- Threaded stud between a plastic hand knob and a nut, which together clamp two sliding arms of a tripod spreader.
- Distances run down from the level where the knob's plastic takes the stud's pull.
- Knob's lower face at 1.5 mm, then a 1.6 mm washer and two arm walls of 3.5 mm each. The holes are 6.6 mm wide.
- The nut's upper face is at 10.1 mm when tight. The nut is 5 mm thick, with an M6 x 1 thread.
- Slackened, the nut must sink 2.5 mm and then stop; it must never come off in the field.
- The floor is at 24.6 mm.
- Tension 400 N; the arms also pull across it with 400 N, between the nut and the upper wall. The knob's torque is 0.7 N·m.
- Wet and gritty.
- Quantity: 6,000 a year.

M6 follows from the nut. Tension gives 20 MPa, but 400 N across, 5.25 mm above the nut, adds about 200 MPa of bending: to be tested. The stud is turned from 303 stainless bar, since it lives in the wet.

At the top is a head 10 mm across and 4 mm high, knurled and moulded into the knob. The knurl carries the torque, and the head's underside carries the pull.

The shank is 20 mm long, which leaves 4.6 mm to the floor. The thread covers the lowest 13 mm, so it starts above the nut's highest position and the nut can always be drawn tight.

To keep the nut on, a groove at 17.5 mm takes a standard E-clip, 0.7 mm thick. Its upper face lies at 17.6 mm, exactly where the nut arrives after sinking 2.5 mm. The groove cuts the stud to 4 mm, but below the nut, where the clamping force doesn't pass. A 0.6 mm chamfer starts the nut.

The model, in CadQuery:

```python
"""Knob stud. The knurled head is moulded into the knob; an E-clip in the groove keeps the nut plate on."""

import cadquery as cq

ARM_TOP = 21.5
SLIDE_TOP = 18
NUT_T = 5
NUT_DROP = 2.5
WEB = 3.5
WASHER_T = 1.6
STUD_L = 20
STUD_HEAD_D = 10
STUD_HEAD_H = 4
STUD_SUNK = 1.5
CLIP_GROOVE_D = 4
CLIP_GROOVE_W = 0.8
CLIP_T = 0.7
TEETH_Z = SLIDE_TOP - WEB
STUD_Z = ARM_TOP + WASHER_T + STUD_SUNK
CLIP_Z = TEETH_Z - NUT_T - NUT_DROP - CLIP_T


def level(z):
    return cq.Workplane("XY", origin=(0, 0, z))


head = level(0).circle(STUD_HEAD_D / 2).extrude(STUD_HEAD_H)
shank = level(-STUD_L).circle(3).extrude(STUD_L).faces("<Z").edges().chamfer(0.6)
groove = (
    level(CLIP_Z - STUD_Z)
    .circle(3)
    .circle(CLIP_GROOVE_D / 2)
    .extrude(CLIP_GROOVE_W)
)
stud = head.union(shank).cut(groove)

result = stud
```
